Behind the motor of a miniature actuator, this housing covers the soldered wiring, lets the cable out and backs the force sensor. Datum: the motor's axis and the front joint.

- Front neighbour: outline 10.8 x 13.2 mm, underside 5.4 mm below the axis, with a tongue 0.6 mm long, 0.42 mm inside it.
- The motor (8.5 mm across) reaches 4.9 mm in. The board, 7.2 mm wide with its top 5.65 mm up, reaches 6.35 mm.
- Sensor cap: 10.4 mm square, centred, starting at 7 mm. It must not turn.
- Sensor: a pilot 7.4 mm across enters 0.5 mm; its 7.94 mm rim pushes forward with 100 N.
- The cable leaves rearward over the sensor cap, through an M3.5 x 0.35 gland with 2 mm under its head. A 2.9 x 1.2 mm ferrule sits ahead of it. Tug: 20 N.
- Four M1.2 screws pass 3.30 mm beside and 3.79 mm above and below the axis.
- Nothing higher than 11.6 mm above the axis.
- 1,500 a year.

The gland doesn't fit between the sensor cap's top, 5.2 mm up, and the body's top at 7.8 mm. I put its axis 7.6 mm up, inside a ridge of 2.2 mm radius. That leaves 0.45 mm of wall round the thread and ends 9.8 mm above the axis.

The ridge and the body's top run on 1 mm over the sensor cap as a hood. Its flat underside clears the sensor cap by 0.1 mm and keeps it from turning.

I mill the piece from 6061-T6. The wiring bay is 8.8 x 11.4 mm and 6.5 mm deep, with 1.05 mm corners for a small cutter. A 4.5 mm wide channel in its roof leads the cable's cores up to the outlet.

A 0.5 mm wall remains at the rear, with a 7.5 mm hole for the pilot. The sensor's rim presses on it with 100 N on 5.3 mm², or 19 MPa. How far so thin a wall bends needs a test.

The part in CadQuery (millimetres):

```python
"""Rear housing."""

import math
import cadquery as cq

AXIS_H = 5.4  # axis above the underside
BODY_W, BODY_H = 10.8, 13.2
CORNER_W, CORNER_H = 2.2, 3.2  # each corner of the body is two tangent arcs
CORNER_R, FLANK_R = 1.7, 4.2
BODY_TOP = BODY_H - AXIS_H
REAR_L = 7
RIDGE_UP, RIDGE_R, RIDGE_BLEND = 7.6, 2.2, 3  # cable ridge on the rear housing
RAMP_START, RAMP_R = 0.5, 3  # its hollow front slope
HOOD_L, HOOD_UP, HOOD_EDGE_R = 1, 5.3, 0.2  # its overhang above the sensor cap
TIE_CIRCLE, TIE_ANGLE = 10.05, 49
TIE_HOLE = 1.3
TIES = [(TIE_CIRCLE / 2 * math.cos(a), TIE_CIRCLE / 2 * math.sin(a))
        for a in map(math.radians, (TIE_ANGLE, 180 - TIE_ANGLE, 180 + TIE_ANGLE, -TIE_ANGLE))]
REBATE_WALL = 0.4
REBATE_DEEP = 0.7
DRIVE_D = 8.8  # width of the wiring bay; the motor's end hangs clear in it
BAY_DOWN, BAY_UP, BAY_R = 4.5, 6.9, 1.05  # wiring bay, DRIVE_D wide: its floor below the axis, its roof above, its corners
CORE_WAY_W, CORE_WAY_UP = 4.5, BODY_TOP - REBATE_WALL  # channel in the bay's roof for the cable's cores, as far as the gland's thread
REAR_WALL = 0.5
PILOT_D = 7.5
OUTLET_D, OUTLET_P, OUTLET_TAP, OUTLET_DEEP = 3.5, 0.35, 2.6, 4.5  # M3.5 x 0.35 for the gland


def body_corner(inset=0):
    """The body's upper right corner about the middle of its section: top end, junction of the two arcs, side end."""
    x, y = BODY_W / 2, BODY_H / 2
    small, large = cq.Vector(x - CORNER_W, y - CORNER_R), cq.Vector(x - FLANK_R, y - CORNER_H)
    junction = small + (small - large).normalized() * (CORNER_R - inset)
    return (small.x, y - inset), (junction.x, junction.y), (x - inset, large.y)


def body_section(inset=0):
    (tx, ty), (jx, jy), (sx, sy) = body_corner(inset)
    corner_r, flank_r = CORNER_R - inset, FLANK_R - inset
    return (
        cq.Workplane("XY", origin=(0, BODY_H / 2 - AXIS_H, 0))
        .moveTo(-tx, ty)
        .lineTo(tx, ty)
        .radiusArc((jx, jy), corner_r)
        .radiusArc((sx, sy), flank_r)
        .lineTo(sx, -sy)
        .radiusArc((jx, -jy), flank_r)
        .radiusArc((tx, -ty), corner_r)
        .lineTo(-tx, -ty)
        .radiusArc((-jx, -jy), corner_r)
        .radiusArc((-sx, -sy), flank_r)
        .lineTo(-sx, sy)
        .radiusArc((-jx, jy), flank_r)
        .radiusArc((-tx, ty), corner_r)
        .close()
    )


def ridge_blend():
    """The hollow blend right of the ridge: where it leaves the ridge, and where it meets the body's corner."""
    ridge, corner = cq.Vector(0, RIDGE_UP), cq.Vector(BODY_W / 2 - CORNER_W, BODY_TOP - CORNER_R)
    across = corner - ridge
    a, b, gap = RIDGE_R + RIDGE_BLEND, CORNER_R + RIDGE_BLEND, across.Length
    turn = math.atan2(across.y, across.x) + math.acos((a * a + gap * gap - b * b) / (2 * a * gap))
    centre = ridge + cq.Vector(math.cos(turn), math.sin(turn)) * a
    leaves, meets = ridge + (centre - ridge) * (RIDGE_R / a), corner + (centre - corner) * (CORNER_R / b)
    return (leaves.x, leaves.y), (meets.x, meets.y)


def ridge_section():
    leaves, meets = ridge_blend()
    return (
        cq.Workplane("XY")
        .moveTo(-leaves[0], leaves[1])
        .radiusArc(leaves, RIDGE_R)
        .radiusArc(meets, -RIDGE_BLEND)
        .lineTo(-meets[0], meets[1])
        .radiusArc((-leaves[0], leaves[1]), -RIDGE_BLEND)
        .close()
    )


def tapped_hole(d, pitch, tapped, drilled):
    """A tapped blind hole, down from the origin, that ends in the point of a 140 degree drill."""
    core = d - pitch
    tip = drilled + core / 2 * math.tan(math.radians(20))
    return (
        cq.Workplane("XZ")
        .polyline([(0, 0), (d / 2, 0), (d / 2, -tapped), (core / 2, -tapped), (core / 2, -drilled), (0, -tip)])
        .close()
        .revolve(360, (0, 0), (0, 1))
    )


length = REAR_L + HOOD_L

# the hollow ramp up to the ridge
ramp = (
    cq.Workplane("YZ")
    .center(BODY_TOP + RAMP_R, RAMP_START - RAMP_R)
    .slot2D(4 * RAMP_R, 2 * RAMP_R, 90)
    .extrude(BODY_W, both=True)
)

# the sensor cap lies under the hood
cap = (
    cq.Workplane("XY", origin=(0, HOOD_UP - BODY_H / 2, REAR_L))
    .rect(2 * BODY_W, BODY_H)
    .extrude(HOOD_L)
)

bay = (
    cq.Workplane("XY", origin=(0, (BAY_UP - BAY_DOWN) / 2, 0))
    .rect(DRIVE_D, BAY_UP + BAY_DOWN)
    .extrude(REAR_L - REAR_WALL)
    .edges("|Z")
    .fillet(BAY_R)
)

core_way = (
    cq.Workplane("XY", origin=(0, CORE_WAY_UP - CORE_WAY_W / 2, 0))
    .rect(CORE_WAY_W, CORE_WAY_W)
    .extrude(length - OUTLET_TAP)
    .edges("|Z")
    .fillet(BAY_R)
)

pilot = cq.Workplane("XY").circle(PILOT_D / 2).extrude(REAR_L)
ties = cq.Workplane("XY").pushPoints(TIES).circle(TIE_HOLE / 2).extrude(REAR_L)
outlet = tapped_hole(OUTLET_D, OUTLET_P, OUTLET_TAP, OUTLET_DEEP).translate((0, RIDGE_UP, length))

housing = (
    ridge_section().extrude(length)
    .cut(ramp)
    .union(body_section().extrude(length))
    .edges(">Z")
    .fillet(HOOD_EDGE_R)
    .cut(cap)
    .cut(body_section(REBATE_WALL).extrude(REBATE_DEEP))
    .cut(bay)
    .cut(core_way)
    .cut(pilot)
    .cut(ties)
    .cut(outlet)
)

result = housing
```
